Between a robot's battery and the sheet-metal tray above it there is a nominal gap of 3 mm. Sheet-metal and pack tolerances can move it by about 1 mm either way. Fill it so that the 5 kg pack can't rattle when the robot crosses sills.

- The pack's top is flat, 132 × 292, with edges rounded to 3.
- The tray covers all of the flat.
- The filler must stay on the pack when that is lowered out from below for a change.
- It must not need adjusting in assembly.
- 2,000 a year, indoors, 10 to 35 °C.

A gap that may be anywhere from 2 to 4 mm calls for something soft that is thicker than the largest gap. I take self-adhesive foam, 4.5 thick. At the nominal 3 mm it is squeezed by a third, and at 4 mm it still touches.

At 2 mm it is squeezed by 56%, and there its firmness counts, as the pad covers 252 cm². A closed-cell rubber foam, at 50 kPa or more, would push with over 1,200 N and bow the tray. So the foam is to be soft open-cell polyurethane, of about 4 kPa at 40% squeeze. At 56% that gives some 6 kPa, or 150 N.

The outline is 100 × 252 with 8 mm corners. That leaves 16 mm free at each side of the pack and 20 at each end, so the pad sits wholly on the flat and needs no careful placing. The adhesive face goes on the pack, and pad and pack come out together.

A plain outline in sheet foam is cut on a steel-rule die, which costs little and needs no further work.

CAD program (FreeCAD, mm):

```python
"""Battery pad."""

import FreeCAD as App
import Part
from FreeCAD import Vector

BATTERY = (132, 292, 90)
PAD_FREE = 4.5

width, height, radius = 100, BATTERY[1] - 40, 8

# squeezed by a third
pad = Part.makeBox(width, height, PAD_FREE, Vector(-width / 2, -height / 2, 0))
corners = [e for e in pad.Edges if e.BoundBox.ZLength > PAD_FREE / 2]
pad = pad.makeFillet(radius, corners)

result = pad
Part.show(result)
```
